- Each end of a squeegee's rear blade is held by a thin strap that an over-centre latch pulls tight towards the middle. This part anchors the strap's outer end.
- Base: the outer face of a 4 mm stainless wall (datum).
- On it lies the rubber blade, 4 mm thick, with a slot 22 mm long and 4.2 mm high.
- Over that lies the strap, 1.5 mm thick, with a slot 22 mm long and 4.4 mm high. The slot's outer end pulls on this part.
- Pull: up to 300 N along the wall.
- The strap must not lift off under tension, yet come off by hand when slack, and the blade after it.
- Dirty water, detergent, grit.
- Two per machine, 600 a year.

Blade and strap together are 5.5 mm thick. The hook's stem therefore stands 5.6 mm off the wall before its nose begins, and the nose reaches 6 mm over the strap's end. Under tension the strap is drawn against the stem, beneath the nose. Slack, it slides clear: the hook is 18 mm long over all, and both slots are 22 mm.

The stem is 12 mm long in the direction of pull. With 300 N at 4.75 mm from the wall, it sees 300 x 4.75 / 96 = 15 MPa, which is little even for a weld.

It is laser-cut from 4 mm stainless 304, which fits both slot heights and welds to the stainless wall without a coating. The weld is a 2 mm fillet across each end of the stem, and none along its sides: there the blade's slot leaves only 0.1 mm, and a bead would lift the blade and jam the strap under the nose. The blade's slot ends 1 mm past the nose, which leaves 7 mm for the outer fillet and 3 mm for the inner one. Each has a throat of 4 x 1.4 = 5.6 mm², so 300 N gives 300 / 11.2 = 27 MPa along the wall and 300 x 4.75 / 12 / 5.6 = 21 MPa off it, together about 34 MPa, which is still little. The hook's outer corners have 3 mm radii and the part is tumbled, because hands and rubber pass over it at every blade change.

The part in CadQuery (millimetres):

```python
"""Blade hook."""

import cadquery as cq

HOOK_STEM = 4
TAB_T = 4

result = (
    cq.Workplane("XZ", origin=(0, TAB_T / 2, 0))
    .polyline([(-8, 0), (HOOK_STEM, 0), (HOOK_STEM, 5.6), (10, 5.6), (10, 12), (-8, 12)])
    .close()
    .extrude(TAB_T)
    .faces(">Z")
    .edges("|Y")
    .fillet(3)
)
```
